Three chains run round one wheel in a telescopic pallet fork: a roller chain and, following it, two leaf chains side by side. They are joined end to end, so they must move at one speed, and their end fittings pass over the wheel.

Across the wheel, from its middle:
- Centre: a 12B roller chain, rollers 12.07 mm, 11.68 mm between inner plates. The plates are 16.1 mm high and reach 9.6 mm out; the pins reach 11.4 mm out.
- At ±16.2 mm: leaf chains 8 mm wide, with plates 10.9 mm high.
- All pins must run at 73.0 mm radius.
- The wheel turns on a needle cup, 25 × 32 × 20 mm, in a window 44 mm wide.

Each run pulls up to 2.85 kN if the fork's two tines share evenly, so the bearing sees 5.7 kN, at about 43 rpm. Make 480 a year.

Teeth would catch the passing end fittings, so this wheel has three plain treads. The chains' depths differ, and so do the treads: 66.9 mm radius under the rollers and 67.5 mm under the leaf chains. Both put the pins 0.1 mm inside 73.0 mm, so the chains keep pace.

The middle tread is 10.5 mm wide and fits between the inner plates. Beside it, grooves 6 mm wide go down to 63 mm radius, over 1 mm below the roller chain's plates. The outer treads run from 11.25 to 21 mm and carry the full width of the leaf chains. The roller chain's longer pins pass above them.

The hub is 43 mm long, leaving 0.5 mm a side in the window. Its bore is ground to 31.98 mm to grip the needle cup. I turn the wheel from 42CrMo4, with one tread and the bore in the same chucking so that they run true.

CAD program (CadQuery, mm):

```python
"""Return wheel. Toothless, so that the anchors can pass over it: the transfer chain's rollers run on its middle tread, the tie chains on the outer two."""

import math
import cadquery as cq

CUP_BORE = -0.02
NEEDLE_D = 32
NEEDLE_BORE = NEEDLE_D + CUP_BORE
CHAIN_12B = (19.05, 12.07, 11.68, 1.9, 16.1, 5.72, 22.7, 4.6)
CHAIN_STRETCH = 0.0008
CHAIN_PITCH, CHAIN_ROLLER = CHAIN_12B[0] * (1 + CHAIN_STRETCH), CHAIN_12B[1]
WHEEL_LINKS = 24
WHEEL_R = CHAIN_PITCH / 2 / math.sin(math.pi / WHEEL_LINKS)
TIE_CHAIN = (12.7, 10.9, 8, 1.55, 0.15, 4.45, 8)
TIE_H = TIE_CHAIN[1]
CHAIN_SAG = 0.1
SPINE_Y = 38
SPINE_WALL = 16
WHEEL_WINDOW_W = 2 * (SPINE_Y - SPINE_WALL)
WHEEL_RIM_W, WHEEL_HUB_D, WHEEL_HUB_L = 10.5, 50, WHEEL_WINDOW_W - 1
WHEEL_W, WHEEL_GROOVE_W, WHEEL_GROOVE_R = 42, 6, 63  # over the tie chains' treads; room for the transfer chain's plates


def turned(profile):
    """A closed profile of (radius, z), to be revolved about z."""
    return cq.Workplane("XZ").polyline(profile).close()


WHEEL_TREAD_R, TIE_TREAD_R = (WHEEL_R - high / 2 - CHAIN_SAG for high in (CHAIN_ROLLER, TIE_H))
TIE_TREAD_Y = WHEEL_RIM_W / 2 + WHEEL_GROOVE_W
WHEEL_HALF = [(WHEEL_TREAD_R, WHEEL_RIM_W / 2 - 0.5), (WHEEL_TREAD_R - 0.5, WHEEL_RIM_W / 2), (WHEEL_GROOVE_R, WHEEL_RIM_W / 2), (WHEEL_GROOVE_R, TIE_TREAD_Y),
              (TIE_TREAD_R, TIE_TREAD_Y), (TIE_TREAD_R, WHEEL_W / 2 - 0.5), (TIE_TREAD_R - 0.5, WHEEL_W / 2), (WHEEL_HUB_D / 2, WHEEL_W / 2), (WHEEL_HUB_D / 2, WHEEL_HUB_L / 2),
              (NEEDLE_BORE / 2 + 0.5, WHEEL_HUB_L / 2), (NEEDLE_BORE / 2, WHEEL_HUB_L / 2 - 0.5)]

section = turned(WHEEL_HALF + [(r, -z) for r, z in reversed(WHEEL_HALF)])
wheel = section.revolve(360, (0, 0, 0), (0, 1, 0))

result = wheel
```
